- 3,000 a year, for a small indoor slide driven by a screw.
- Job: carry the ball bearing that steadies the screw's free end, and stop the carriage at the end of its travel.
- Datum: the screw's axis and the plate's outer face, which is flush with the base's end.
- Bearing: 5 x 10 x 4 mm, shielded. The screw's 4.98 mm journal runs from 4.0 to 0.2 inside the outer face and slides freely in the bearing, so there is no thrust on it.
- Base: seat 14.5 below the axis, 29.5 wide and 5.5 long, ending at two square wall faces, 2 wide and 7.8 high, at the sides. Two M3 screws, 15 apart, reach 4.6 above the seat; a central 2 mm dowel reaches 2.3. All are 3.25 from the outer face.
- Carriage: strikes the inner face with about 60 N at a crawl.
- Payload plates pass overhead, 8.2 above the axis.

This plate must put a bearing on the screw's axis and stay below passing payloads. It is milled from 6061-T6 and anodised; foot and bearing seat are cut in one set-up, so their distance does not depend on clamping the piece twice.

The top ends 7.7 above the axis, which leaves 0.5 under a payload plate. The bearing's seat is 10.02 across, with room for retaining compound. A bond is enough because the journal slides and brings no thrust. The seat is 4.2 deep, so the bearing lies 0.2 below the outer face. Behind it a lip with an 8.8 hole stops the outer ring only.

In the foot, a slot 2.02 wide and open toward the carriage lets the plate slide lengthways over the dowel until the wall faces square it. The two M3 threads are blind, 6.5 deep for screws that enter 4.6.

A 60 N push at the plate's top tips it on the foot's outer edge, which is broken by 0.15, and pulls at most 60 x 22.2 / (3.25 - 0.15) = 430 N on the two screws together.

CAD program (build123d, mm):

```python
"""Bearing plate."""

import math
from build123d import *

WIDTH = 29.5
STEP = 4.5  # the plates' seats; this, AXIS and BEARING_PLATE_TOP are heights above the base's underside
AXIS = 19  # height of the lead screw
LEAD_IN = 0.3  # chamfer at seats and spigots
EDGE_BREAK = 0.15
TAP_DRILL = {2.5: 2.05, 3: 2.5, 4: 3.3}
DRILL_POINT = 140
UNDER_TAP = 0.8  # drilled hole beyond a blind thread
PLATE = 5.5
BEARING_PLATE_TOP = 26.7  # below the carriage's top, so that a long payload passes over it
PLATE_SCREW_IN, PLATE_SCREW_PITCH = 3.25, 15
PLATE_THREAD = 6.5
SLOT_W, SLOT_DEEP, SLOT_PAST = 2.02, 2.6, 0.25  # the dowel's slot centres a plate, and the base's step squares it
TIP_SEAT_D, TIP_SEAT_DEEP, TIP_LIP_D = 10.02, 4.2, 8.8  # room for retaining compound; the lip meets the outer ring only


def point_length(d):
    return d / 2 / math.tan(math.radians(DRILL_POINT / 2))


def turned(*outline):
    """A solid of revolution about z from (radius, z) corners."""
    with BuildPart() as solid:
        with BuildSketch(Plane.XZ):
            Polygon(*outline, align=None)
        revolve(axis=Axis.Z)
    return solid.part


def blind_thread(d, deep):
    """What drill and tap take out below z = 0."""
    core, drilled = TAP_DRILL[d] / 2, deep + UNDER_TAP
    return turned((0, 0), (d / 2, 0), (d / 2, -deep), (core, -deep), (core, -drilled), (0, -drilled - point_length(2 * core)))


def seat(d, deep):
    """A flat-bottomed bore below z = 0, with its lead-in."""
    return turned((0, 0), (d / 2 + LEAD_IN, 0), (d / 2, -LEAD_IN), (d / 2, -deep), (0, -deep))


def foot_cuts():
    """A plate's two M3 holes and its dowel's slot. A plate's origin is on the screw's axis, in its outer face; y is up, z outward."""
    with BuildPart() as cuts:
        with BuildSketch():
            with Locations((0, SLOT_PAST - PLATE / 2)):
                SlotCenterToCenter(PLATE, SLOT_W, rotation=90)
        extrude(amount=-SLOT_DEEP)
        with BuildSketch():
            with Locations((0, SLOT_PAST - PLATE / 2)):
                SlotCenterToCenter(PLATE, SLOT_W + 2 * LEAD_IN, rotation=90)
        extrude(amount=-LEAD_IN, taper=45)
        with GridLocations(PLATE_SCREW_PITCH, 0, 2, 1):
            add(blind_thread(3, PLATE_THREAD))
    return Location((0, STEP - AXIS, -PLATE_SCREW_IN), (90, 0, 0)) * cuts.part


with BuildPart() as plate:
    with BuildSketch():
        with Locations((0, STEP - AXIS)):
            Rectangle(WIDTH, BEARING_PLATE_TOP - STEP, align=(Align.CENTER, Align.MIN))
    extrude(amount=-PLATE)
    chamfer(plate.edges().filter_by(Axis.Z, reverse=True), EDGE_BREAK)
    add(seat(TIP_SEAT_D, TIP_SEAT_DEEP), mode=Mode.SUBTRACT)
    Hole(TIP_LIP_D / 2)
    add(foot_cuts(), mode=Mode.SUBTRACT)

result = plate.part
```
